- Carries a spring plunger that locks a manipulator's folded elbow while the machine is wheeled.
- Plunger: vertical, thread M16 x 1.5 and 26 mm long, under a 19 mm hexagon. The hexagon must seat 28 mm above the folded beam, so that the body ends 2 mm clear of it.
- Support: the flat side of a brace, a 35 mm square tube that slopes at 13.5 degrees. The plunger's axis is 47.4 mm from that side.
- At this place the brace covers heights of 12 to 48 mm above the beam.
- Load: a 50 N knock at the clamp, 1.6 m from the elbow, gives 330 N sideways on the plunger's pin, at the beam's top. The pin is 245 mm from the elbow.
- 200 a year, indoors.

A flat bracket is enough here, because the plunger brings its own guide. It is laser-cut from 8 mm S235, tapped M16 x 1.5, and welded to the brace in a jig that sets the plunger's position.

The outline is a 32 mm circle round the thread, run straight out to the brace at the same width. That leaves 8 mm of metal round the hole. The plate's 8 mm also give the thread more than five turns.

The upper face is the hexagon's seat, so the plate lies 20 to 28 mm above the beam, within the height of the brace.

The pin's 330 N act 24 mm below the plate's middle and bend it with 7.9 N m. Across the hole only 16 mm of width remain, and the stress there is about 46 MPa.

The part in build123d (millimetres):

```python
"""Latch lug. The origin is on the plunger's axis, in the plate's upper face, 28 mm above the beam; the straight edge at -y is welded to the brace."""

import math
from types import SimpleNamespace as Sizes
from build123d import *

SMALL = 35
BEAM = 40
PLATE = 6
THICK_PLATE = 8
BUFFER = Sizes(d=25, h=30, edge=2, plate=2, thread=6, stud=18, z=1835)  # rubber stops at the two ends of the elbow's swing
RIVET_NUT = Sizes(hole=9, body=8.9, head=13, flange=1.5, length=16.5, thread_l=6.5, neck=7.2)
LATCH = Sizes(thread=16, pitch=1.5, thread_l=26, hexagon=(19, 8), pin=8, travel=8, knob=(31, 29))
LATCH_X = 245
LATCH_LUG_W = 32
POST_X = 297
CHEEK_GAP = BEAM + 0.3
PIVOT_GRIP = CHEEK_GAP + 2 * PLATE


def sin(degrees):
    return math.sin(math.radians(degrees))


def meeting(x, y, offset):
    """Angle at which a corner (x, y) meets a face that lies offset from a line through the axis."""
    return math.degrees(math.atan2(y, x) + math.asin(offset / math.hypot(x, y)))


FOLDS = [meeting(POST_X - BUFFER.d / 2 + BUFFER.edge, seat + BUFFER.h - BUFFER.edge, face + BUFFER.edge) for seat, face in ((PIVOT_GRIP / 2, BEAM / 2), (BEAM / 2 + RIVET_NUT.flange, PIVOT_GRIP / 2))]
LATCH_Y = LATCH_X * sin(FOLDS[1])

with BuildPart() as lug:
    with BuildSketch():
        Circle(LATCH_LUG_W / 2)
        Rectangle(LATCH_LUG_W, LATCH_Y - SMALL / 2, align=(Align.CENTER, Align.MAX))
    extrude(amount=-THICK_PLATE)
    Hole(LATCH.thread / 2)  # M16 x 1.5

result = lug.part
```
